The two side plates of a scraper boom must be held apart at three places along its length, and the same parts carry the guide bars for the chain's upper run. The plates' inner faces are 301 mm apart and their outer faces 320 mm. From the stay's centre line, scraper flights pass 27 mm above and 73 mm below. The guide bars rest on top near the middle and can press down with about 1.5 kN when the chain is pulled tight in reverse. Wet sludge drips through all the time. 120 are needed a year.

The space between the passing flights sets the size. A 44.45 mm round tube reaches 22 mm up from its centre and leaves 5 mm under the upper flights. A round top also sheds mud better than a flat one.

I saw it from S355 tube with a 9.53 mm wall. With 1.5 kN in the middle of a 301 mm span the moment is 113 N·m. The section has 7.7 cm³, so the stress is 15 MPa. The thick wall is mainly there for welding the guide bars on and for years of rust and wear.

The length is 332 mm. The tube passes through a hole in each side plate and stands 6 mm proud outside, where a fillet weld runs round it. The stay needs no machining beyond the two saw cuts.

CAD program (CadQuery, mm):

```python
"""Cross stay."""

import cadquery as cq

T10 = 9.53
BOOM_HALF = 160
STAY_D = 44.45
STAY_PROUD = 6

diameter = STAY_D
thickness = 2 * (BOOM_HALF + STAY_PROUD)
centre = STAY_D - 2 * T10

result = (
    cq.Workplane("XY")
    .circle(diameter / 2)
    .circle(centre / 2)
    .extrude(thickness)
)
```
